A lip seal at the very front of a robot's wrist faces hoses, chips and tools. This part guards it and keeps it in its seat. It also gives the last axis its zero: a 6 mm gauge pin comes through the tool flange's dowel hole, 25 mm off the axis, and has to find a matching place here.

Measured from the fixed front face of the wrist:
- Face 81 mm across, with six M3 threads on a 71 mm circle. At the axis's zero the dowel hole is at the top, midway between two of them.
- Seal 40 × 62 × 7, flush with that face.
- Tool flange hub, 40 mm, turning through the middle at up to 520°/s.
- Back of the flange's disc, 63 mm across, at 5 mm.

Wash-down, IP67 at the seal. We build 300 a year.

Only 5 mm lies between the face and the turning disc, so this is a flat ring, 4 mm thick, with 1 mm of running gap. Steel resists chips and keeps the gauge hole true where aluminium would wear. It is turned from tube of stainless steel 1.4301 and left bare. Blackened C45 wouldn't stand up to wash-down: blackening keeps rust off only while it is oiled, and the water takes the oil away, in the gauge hole too. The six screws are stainless A2, since blackened ones would rust all the faster against the ring. The face behind is aluminium, which corrodes against stainless steel where water lies between them, so the ring is laid on a film of sealant outside the seal, and the screws go in with thread locker.

The bore is 41 mm. Half a millimetre round the hub keeps most dirt and direct jets off the lip, and the ring overlaps the seal's outer edge far enough to hold it in. The outside is 82 mm, so it covers the joint with the 81 mm face behind.

Six M3 screws are countersunk, so that the front stays smooth for washing down. The zero hole is reamed to 6 mm at radius 25 and goes right through. The seal lies behind it, so the gauge pin needs a shoulder that stops it within the 4 mm.

The ring can be screwed on in six positions, and five of them put the axis's zero wrong by 60° or more. Moving one screw and its thread wouldn't cure that, since the nose that carries the face goes on in six positions too. So a line, 1 mm wide and 0.3 mm deep, crosses the ring's outer edge beside the zero hole. Another, 1 mm wide, 1 mm deep and 10 mm long, on top of the wrist's body behind the nose, is asked of that body's designer; the ring is screwed on with the two in line.

CAD program (FreeCAD, mm):

```python
"""Seal ring, of stainless steel 1.4301, left bare."""

import math
import FreeCAD as App
import Part
from FreeCAD import Vector

LEAD = 0.5  # lead-in chamfer
CLEAR = {3: 3.4}
SCREW = 3
SCREW_PCD, SCREW_COUNT = 71, 6
NOSE_R = 40.5
RING_T = 4
MARK_W, MARK_DEPTH = 1, 0.3  # the line on the outer edge
TOOL_PCD = 50
TOOL_HUB = 40


def polar(r, angle):
    return r * math.cos(math.radians(angle)), r * math.sin(math.radians(angle))


def ring(pcd, count, start=0.0):
    return [polar(pcd / 2, start + 360 * k / count) for k in range(count)]


def countersunk(x, y):
    head, shank = 1.15 * SCREW, CLEAR[SCREW] / 2
    sink = head - shank
    hole = Part.makeCylinder(shank, RING_T - sink, Vector(x, y, 0))
    return hole.fuse(Part.makeCone(shank, head, sink, Vector(x, y, RING_T - sink)))


C = LEAD
RING_SCREWS = ring(SCREW_PCD, SCREW_COUNT, 30)

outside = Part.makeCylinder(NOSE_R + C, RING_T - C).fuse(
    Part.makeCone(NOSE_R + C, NOSE_R, C, Vector(0, 0, RING_T - C)))
bore = Part.makeCylinder(TOOL_HUB / 2 + C, RING_T)
seal_ring = outside.cut(bore)

# screws
for x, y in RING_SCREWS:
    seal_ring = seal_ring.cut(countersunk(x, y))

# zero hole
seal_ring = seal_ring.cut(Part.makeCylinder(6 / 2, RING_T, Vector(TOOL_PCD / 2, 0, 0)))  # the gauge pin passes the flange's dowel hole

# zero mark
seal_ring = seal_ring.cut(Part.makeBox(1, MARK_W, RING_T + 2,
                                       Vector(NOSE_R + C - MARK_DEPTH, -MARK_W / 2, -1)))  # set in line with the one on the wrist's body

result = seal_ring.removeSplitter()
Part.show(result)
```
